- The upright steel column of an unloading stand is a tube, open at the top, 1,400 mm above the floor. This part closes it for good, so that film scraps and tools can't drop in and no sharp rim is left at hand height.
- The tube is 100 mm outside and 80 mm inside.
- Two swinging hubs are lowered over the column after it has been closed. The smaller one has a bore of 100.1 mm and must pass freely.
- Nothing stands above the column.
- The part carries no load beyond a hand leaning on it. The hall is dry.
- Required: one per stand, 60 a year.

A plug with a head closes the tube and needs no screws. The plug is 80.05 mm across, 0.05 mm larger than the bore, and 15 mm long, so once pressed in it stays. A 2 mm chamfer at its end leads it into the tube.

The head is 8 mm thick and rests on the tube's rim, which sets how far the plug goes in. Its diameter follows from the hubs. At 99 mm it stays 0.5 mm inside the column's surface all round, so a hub with a 100.1 mm bore slides over it. A head that overhung the tube would block the hubs or have to be fitted last. Its upper edge has the same 2 mm chamfer, which takes off the sharp corner.

The hubs also limit the plug. An interference of 0.1 mm would swell the tube around it by about 0.08 mm, to 100.08 mm outside, and leave the smaller hub 0.02 mm of play where it needs to pass freely. With 0.05 mm the tube swells by about 0.04 mm, the hub keeps 0.06 mm, and the plug still sits tight.

Plug and head are turned from S235, which is strong enough for a part without load. The cap is painted to match the column.

The model, in OpenSCAD:

```openscad
// Column cap.

$fn = 180;

light_press = 0.05;  // more would swell the tube into the hub's way
column_d = [116, 108, 100];
column_bore = 80;

plug_r = (column_bore + light_press) / 2;
plug_length = 15;
head_r = (column_d[2] - 1) / 2;
head_height = 8;
edge = 2;  // chamfer at both ends of the outside

rotate_extrude()
    polygon([
        [0, -plug_length],
        [plug_r - edge, -plug_length],
        [plug_r, -plug_length + edge],
        [plug_r, 0],
        [head_r, 0],
        [head_r, head_height - edge],
        [head_r - edge, head_height],
        [0, head_height]
    ]);
```
